- First gear of a toy gripper, on the servo's output.
- Heights from the underside of the mating sector's teeth, in mm.
- Sector: 40-tooth pitch, module 0.7, 20° pressure angle, profile shift −0.4, 2 thick, centre distance 17.5; acetal. Seen from its centre, the gear lies at 226.5° from +x. A dimple marks its middle tooth.
- Servo: case top at −0.2; splined output, 20 teeth, 3.9 across, ending at 2.3.
- A fixed keeper ring above at 3.6 stops the gear from climbing off.
- Torque: 0.01 N m in use, 0.019 when a finger is forced.
- Pushed on by hand, with the servo in mid-travel; the right tooth must be easy to find.
- Runs dry, indoors. 20,000 a year.

The centre distance leaves ten teeth: 2 × 17.5 / 0.7 − 40. So few teeth would be undercut, and the root would come close to the spline. A profile shift of +0.4 answers both: it nearly removes the undercut and raises the root to 5.8 mm across, which leaves about 1 mm of wall round the spline.

A forced finger puts 19 / 3.5 = 5.4 N on a tooth. Acetal carries that. The sector is acetal too, and dry this pair wears faster than acetal on another plastic; the light load and a toy's short runs allow it.

The gear is 3.2 mm high. The spline takes 2.3 mm, moulded 0.04 mm tight, and the rest closes the top, where the keeper stands 0.4 mm away. A dimple on top marks the gap that faces the sector's middle tooth.

It is injection moulded through a gate at the centre of the closed top, so that it shrinks evenly and stays round.

The model, in FreeCAD:

```python
"""Pinion."""

import math
import FreeCAD as App
import Part
from FreeCAD import Vector

Z = Vector(0, 0, 1)
MODULE = 0.7
PINION_TEETH = 10
PINION_SHIFT = 0.4
BACKLASH = 0.14
PINION_ANGLE = 226.5
SPLINE_D = 3.9
PINION_T = 3.2


def slope(degrees):
    return math.tan(math.radians(degrees))


def polar(r, a, z=0):
    return Vector(r * math.cos(math.radians(a)), r * math.sin(math.radians(a)), z)


def post(at, way, length, d, draft):
    """A round boss or core pin of diameter d at `at`, which narrows along `way`; a negative draft widens it."""
    return Part.makeCone(d / 2, d / 2 - length * slope(draft), length, at, way)


def gear(teeth, shift=0.0, phase=0.0):
    """Involute teeth of 20 degrees; one of them points `phase` degrees from +x."""
    pressure, pitch = math.radians(20), MODULE * teeth / 2
    base, root, tip = pitch * math.cos(pressure), pitch - MODULE * (1.25 - shift), pitch + MODULE * (1 + shift - 0.1 * bool(shift))

    def involute(r):
        a = math.acos(min(base / r, 1))
        return math.tan(a) - a

    def half(r):
        return math.degrees((MODULE * (math.pi / 2 + 2 * shift * math.tan(pressure)) - BACKLASH / 2) / (2 * pitch) + involute(pitch) - involute(r))

    def spline(points):
        curve = Part.BSplineCurve()
        curve.interpolate(points)
        return curve.toShape()

    edges = []
    for k in range(teeth):
        at, radii = phase + 360 * k / teeth, [base + (tip - base) * t for t in (0, 0.2, 0.55, 1)]
        rising, falling = [polar(r, at - half(r)) for r in radii], [polar(r, at + half(r)) for r in radii[::-1]]
        following = at + 360 / teeth - half(base)
        edges.append(spline(rising))
        edges.append(Part.LineSegment(rising[-1], falling[0]).toShape())
        edges.append(spline(falling))
        edges += Part.makePolygon([falling[-1], polar(root, at + half(base) + 0.5), polar(root, following - 0.5), polar(base, following)]).Edges
    return Part.Face(Part.Wire(edges))


def spline_section(d):
    points = [polar(d / 2 - 0.2 * (k % 2), 9 * k) for k in range(40)]
    return Part.Face(Part.makePolygon(points + points[:1]))


def lead_in(at, way, d):
    """A chamfer of 0.3 at the mouth of a bore."""
    return post(at, way, 0.4, d + 0.6, 45)


def timing_mark(radius, angle, z):
    """A dimple that is set against its mate's, with the servo in the middle of its travel."""
    return post(polar(radius, angle, z), -Z, 0.3, 0.9, 30)


def make_pinion():
    """A gap between its teeth faces the sector's middle tooth."""
    pinion = gear(PINION_TEETH, PINION_SHIFT, PINION_ANGLE + 180 + 180 / PINION_TEETH).extrude(Vector(0, 0, PINION_T))
    pinion = pinion.cut(spline_section(SPLINE_D - 0.04).extrude(Vector(0, 0, PINION_T - 0.9)))  # tight on the servo's 20-tooth spline
    pinion = pinion.cut(lead_in(Vector(0, 0, 0), Z, SPLINE_D - 0.2))
    return pinion.cut(timing_mark(2, PINION_ANGLE + 180, PINION_T))


result = make_pinion()
Part.show(result)
```
